Design the outer body of a folding rotor blade. The rotor turns clockwise seen from above, at up to 2,600 rpm, and each of its two blades lifts up to 245 N.

Datum: the blade's pivot, 45 mm from the rotor's axis. The tip is 666 mm out. The pivot is a 16.04 mm steel bush, and between its washers the root has 16.4 mm of height. The hub's centre block stands 24 mm inboard, 40 mm wide with 3 mm corners; the blade must swing at least 90 degrees to either side past it. The body encloses a solid nylon core, a third of the blade's thickness, that runs from the root to 485 mm out. Small pips and lugs on the core reach the surface.

Allow for a pull of 7.2 kN at the pivot, damp air, sun and chemicals. 1,600 a year, and cheap enough to replace often.

Blades are consumables here, so this one is moulded in glass-filled nylon round its core. The core takes up the middle third, which leaves skins thin enough to fill without voids, and the same family of plastic bonds to it.

The root is 44 mm wide and 16 mm thick, with a 16.2 mm bore. Across the eye, core included, 7.2 kN gives about 16 MPa. The heel is rounded to stay within about 23.3 mm of the pivot, so it turns past the block at 24 mm. The straight flank then meets the block's corner at about 96 degrees and stops the blade.

The chord grows to 98 mm at 150 mm out and tapers to 16 mm at the tip. Pitch falls from 20 to 7 degrees, because the outer sections move faster. Thickness is 11 to 12 per cent of the chord over most of the span, with 5 per cent camber. The trailing edge is 1 mm thick, so that it fills and survives handling.

CAD program (FreeCAD, mm):

```python
"""Blade CW."""

import FreeCAD as App
import Part
from FreeCAD import Vector
from math import radians, sin, sqrt, tan

ROTOR_R = 711
PIVOT_R = 45
DRAFT = 1.5
SIDES = (1, -1)


def both_sides(half):
    """An outline that is symmetric about the x axis, from its half at +y."""
    return [*half, *[(p[0], -p[1], *p[2:]) for p in reversed(half) if p[1]]]


def oblong(x0, x1, y0, y1, r=0):
    return [(x0, y0, r), (x1, y0, r), (x1, y1, r), (x0, y1, r)]


def outline(points, z=0):
    """A wire at height z through corners (x, y) or (x, y, radius)."""
    runs = []
    for k, p in enumerate(points):
        here, r = Vector(p[0], p[1], z), p[2] if len(p) > 2 else 0
        a, b = ((Vector(q[0], q[1], z) - here).normalize() for q in (points[k - 1], points[(k + 1) % len(points)]))
        half = a.getAngle(b) / 2
        runs.append([here + a * (r / tan(half)), here + (a + b).normalize() * (r / sin(half) - r), here + b * (r / tan(half))] if r else [here])
    edges = []
    for run, following in zip(runs, runs[1:] + runs[:1]):
        if len(run) == 3:
            edges.append(Part.Arc(*run).toShape())
        if (run[-1] - following[0]).Length > 1e-5:
            edges.append(Part.makeLine(run[-1], following[0]))
    return Part.Wire(edges)


def inset(points, by):
    """The outline with every side moved inward."""
    turn = 1 if sum(a[0] * b[1] - b[0] * a[1] for a, b in zip(points, points[1:] + points[:1])) > 0 else -1
    moved = []
    for k, p in enumerate(points):
        before, after = points[k - 1], points[(k + 1) % len(points)]
        a = Vector(p[0] - before[0], p[1] - before[1], 0).normalize()
        b = Vector(after[0] - p[0], after[1] - p[1], 0).normalize()
        shift = Vector(-a.y - b.y, a.x + b.x, 0) * (turn * by / (1 + a.dot(b)))
        convex = 1 if a.cross(b).z * turn > 0 else -1
        moved.append((p[0] + shift.x, p[1] + shift.y, max(p[2] - convex * by, 0.3) if len(p) > 2 and p[2] else 0))
    return moved


def pad(points, z0, z1):
    """Extrudes corners from z0 to z1."""
    return Part.Face(outline(points, z0)).extrude(Vector(0, 0, z1 - z0))


def drafted(points, z0, z1, angle=DRAFT):
    """Extrudes corners from z0 to z1, narrowing by the draft angle."""
    return Part.makeLoft([outline(points, z0), outline(inset(points, abs(z1 - z0) * tan(radians(angle))), z1)], True, True)


def rod(d, z0, z1):
    return Part.makeCylinder(d / 2, z1 - z0, Vector(0, 0, z0))


ROOT_R = 22
ROOT_T = 16
ROOT_BORE = 16.2
ROOT_HEEL = 0.5 - ROOT_R  # the flat for the gate
ROOT_PLAN = both_sides([(2 * ROOT_R, ROOT_R, ROOT_R - 0.01), (ROOT_HEEL, ROOT_R, 18)])  # its round end runs out in the back of the aerofoil
BLADE_STATIONS = [(ROOT_R, 21.5, 43, 15.6, 0, 0), (50, 23.5, 50, 15, 4, 0), (85, 30, 71, 13.5, 15, 1), (120, 34, 92, 12, 20, 3), (150, 35, 98, 11, 20, 5), (200, 34, 90, 10, 18, 7),
                  (280, 31, 77, 9, 14, 9), (370, 28, 66, 7.8, 11, 10), (460, 24, 57, 6.6, 9, 9), (550, 19, 48, 5.4, 8, 7), (610, 13, 40, 4.2, 7, 4), (645, 5, 30, 3.2, 7, 1), (ROTOR_R - PIVOT_R, -6, 16, 2.2, 7, 0)]
BLADE_LAND, BLADE_SECTIONS, CAMBER = 1.0, 29, 0.05
AEROFOIL = [(0, 0, 0), (0.03, 0.25, 0.15), (0.12, 0.44, 0.55), (0.27, 0.5, 0.92), (0.55, 0.32, 0.95), (0.8, 0.12, 0.58), (1, 0, 0)]


def blade_station(x):
    """The stations' sizes at x, on smooth curves through them."""
    rows = BLADE_STATIONS
    k = max(i for i in range(len(rows) - 1) if rows[i][0] <= x or i == 0)
    slope = lambda i, j: (rows[min(i + 1, len(rows) - 1)][j] - rows[max(i - 1, 0)][j]) / (rows[min(i + 1, len(rows) - 1)][0] - rows[max(i - 1, 0)][0])
    h = rows[k + 1][0] - rows[k][0]
    t = (x - rows[k][0]) / h
    return [(1 + 2 * t) * (1 - t) ** 2 * rows[k][j] + t * (1 - t) ** 2 * h * slope(k, j) + t * t * (3 - 2 * t) * rows[k + 1][j] + t * t * (t - 1) * h * slope(k + 1, j) for j in range(1, 6)]


def blade_line(x, side):
    """Points from the leading to the trailing edge: side 1 the back, -1 the face, 0 the camber line."""
    lead, chord, thick, angle, rise = blade_station(x)
    camber = CAMBER * chord * min((x - BLADE_STATIONS[0][0]) / 90, 1)
    return [Vector(x, lead - s * chord, rise + (lead - s * chord) * tan(radians(angle)) + c * camber + side * (t * (thick - BLADE_LAND) + BLADE_LAND / 2)) for s, t, c in AEROFOIL]


def blade_spline(x, side):
    curve = Part.BSplineCurve()
    curve.interpolate(Points=blade_line(x, side), Parameters=[sqrt(s) for s, t, c in AEROFOIL])
    return curve.toShape()


BLADE_XS = [BLADE_STATIONS[0][0] + (BLADE_STATIONS[-1][0] - BLADE_STATIONS[0][0]) * k / (BLADE_SECTIONS - 1) for k in range(BLADE_SECTIONS)]
CORE_SHARE, CORE_END, CORE_RIM, CORE_LUG, CORE_PIP = 1 / 3, 485, 4.3, 3, oblong(-3, 3, -1.3, 1.3, 1)
CORE_PLAN = [(ROOT_R, -12), (50, -14, 60), (135, -33, 80), (280, -13, 200), (CORE_END, 3, 3), (CORE_END, 17, 3), (200, 28.5, 200), (122, 29.5, 150), (50, 19, 60), (ROOT_R, 17)]
CORE_PIPS = [(30, 8), (30, -8), (150, 14), (150, -16), (300, 17), (300, -2), (450, 11)]  # they hold the core in the second mould, and three lugs centre it on the bore's pin


def aerofoil_loft(xs, share=1):
    sections = []
    for x in xs:
        back, face = blade_spline(x, share), blade_spline(x, -share)
        (back_lead, back_trail), (face_lead, face_trail) = ([v.Point for v in e.Vertexes] for e in (back, face))
        sections.append(Part.Wire([back, Part.makeLine(back_trail, face_trail), face, Part.makeLine(face_lead, back_lead)]))
    return Part.makeLoft(sections, True, False, False, 8)


def blade_body():
    upper, lower = (drafted(ROOT_PLAN, 0, way * ROOT_T / 2) for way in SIDES)
    body = upper.fuse(lower).removeSplitter()
    body = body.fuse(aerofoil_loft(BLADE_XS)).removeSplitter()
    return body.cut(rod(ROOT_BORE, -ROOT_T, ROOT_T))


def core_room():
    """The core, with its pips and lugs left long."""
    half = CORE_SHARE * ROOT_T / 2
    core = aerofoil_loft([x for x in BLADE_XS if x < CORE_END + 50], CORE_SHARE)
    core = core.common(pad(CORE_PLAN, -40, 40))
    core = core.fuse(pad(inset(ROOT_PLAN, CORE_RIM), -half, half).cut(rod(ROOT_BORE + 2 * CORE_RIM, -half - 1, half + 1)))
    core = core.fuse(pad(oblong(ROOT_HEEL - 1, ROOT_HEEL + CORE_RIM + 1, -CORE_LUG, CORE_LUG), -half, 0))  # the tab for its gate
    lug = pad(oblong(ROOT_BORE / 2 - 1, ROOT_BORE / 2 + CORE_RIM + 1, -CORE_LUG / 2, CORE_LUG / 2), -half, half)
    for turn in (0, 120, 240):
        core = core.fuse(lug.rotated(Vector(0, 0, 0), Vector(0, 0, 1), turn))
    core = core.removeSplitter()
    for x, y in CORE_PIPS:
        lead, chord, *_ = blade_station(x)
        line = blade_spline(x, 0)
        middle = line.valueAt(line.getParameterByLength(line.Length * (lead - y) / chord)).z
        for way in SIDES:
            core = core.fuse(drafted(CORE_PIP, middle, middle + way * 10, 2).translated(Vector(x, y, 0)))
    return core.removeSplitter()


def make_blade_ccw():
    return blade_body().cut(core_room()).removeSplitter()


blade = make_blade_ccw().mirror(Vector(0, 0, 0), Vector(0, 1, 0))

result = blade
Part.show(result)
```
